- Stops a hoist's brake ratchet from turning back under load, and clicks over its teeth while lifting.
- Datum: the ratchet's axis.
- Ratchet: 24 teeth, 5 mm thick, 90 mm across the roots and 100 mm across the tips. The holding faces are undercut 8°.
- Pivot: a fixed 10 mm pin, 62 mm from the axis. The holding face meets the pawl 30° round from the pivot, and pushes it toward the pin.
- Friction discs 80 mm in diameter lie against both sides of the ratchet.
- A spring wire presses on the pawl's outer edge.
- Load: two pawls work together, but one alone must hold 32 N m.
- Once touching, it must be drawn in by the load with friction up to 0.3.
- Dry, some dust. 6,000 a year.

One pawl alone takes 32 / 0.0475 = 670 N, which is little for steel. Wear and sure engagement decide the design.

The nose face leans about 8°, to lie flat on the undercut tooth. With a radial face the load would draw the pawl in only up to a friction of about 0.2; the lean raises that to about 0.35, above the 0.3 asked.

The profile is flat, so it is laser-cut from C45, hardened, and finished on the nose and in the hole. It is 4.5 mm thick against the ratchet's 5 mm, so it can stay within the ratchet's width. The nose reaches in to the root circle, 45 mm from the axis, outside the 40 mm radius of the discs.

The pivot hole is 10.2 mm, reamed, with at least 4 mm of steel around it. The straight outer edge gives the spring wire a place to press.

The part in build123d (millimetres):

```python
"""Pawl. The ratchet's axis lies at x = -PAWL_R."""

import math
from itertools import pairwise
from build123d import *

RATCHET_T = 5
RATCHET_ROOT = 90
PAWL_R = 62
PAWL_REACH = 30
PAWL_PIVOT = 10
PAWL_T, PAWL_HOLE = RATCHET_T - 0.5, PAWL_PIVOT + 0.2


def polar(radius, angle):
    return Vector(radius, 0).rotate(Axis.Z, angle)


def rounded(corners):
    """A face with corners (x, y, radius)."""
    clockwise = sum(a[0] * b[1] - a[1] * b[0] for a, b in pairwise(corners + corners[:1])) < 0
    with BuildSketch() as face:
        Polygon(*[corner[:2] for corner in corners[::-1 if clockwise else 1]], align=None)
        for radius in sorted({corner[2] for corner in corners} - {0}):
            fillet([v for v in face.vertices() if any(r == radius and math.hypot(v.X - x, v.Y - y) < 1e-4 for x, y, r in corners)], radius)
    return face.sketch


tip, heel = [polar(r, PAWL_REACH + lean) - Vector(PAWL_R, 0) for r, lean in ((RATCHET_ROOT / 2, -0.15), (55, -1.65))]
with BuildPart() as pawl:
    with BuildSketch():
        add(rounded([(tip.X, tip.Y, 0.8), (-11, 15, 10), (-10, -16.5, 8.9), (18, -4.5, 8.9), (heel.X, heel.Y, 1)]))
        Circle(PAWL_HOLE / 2, mode=Mode.SUBTRACT)
    extrude(amount=PAWL_T)

result = pawl.part
```
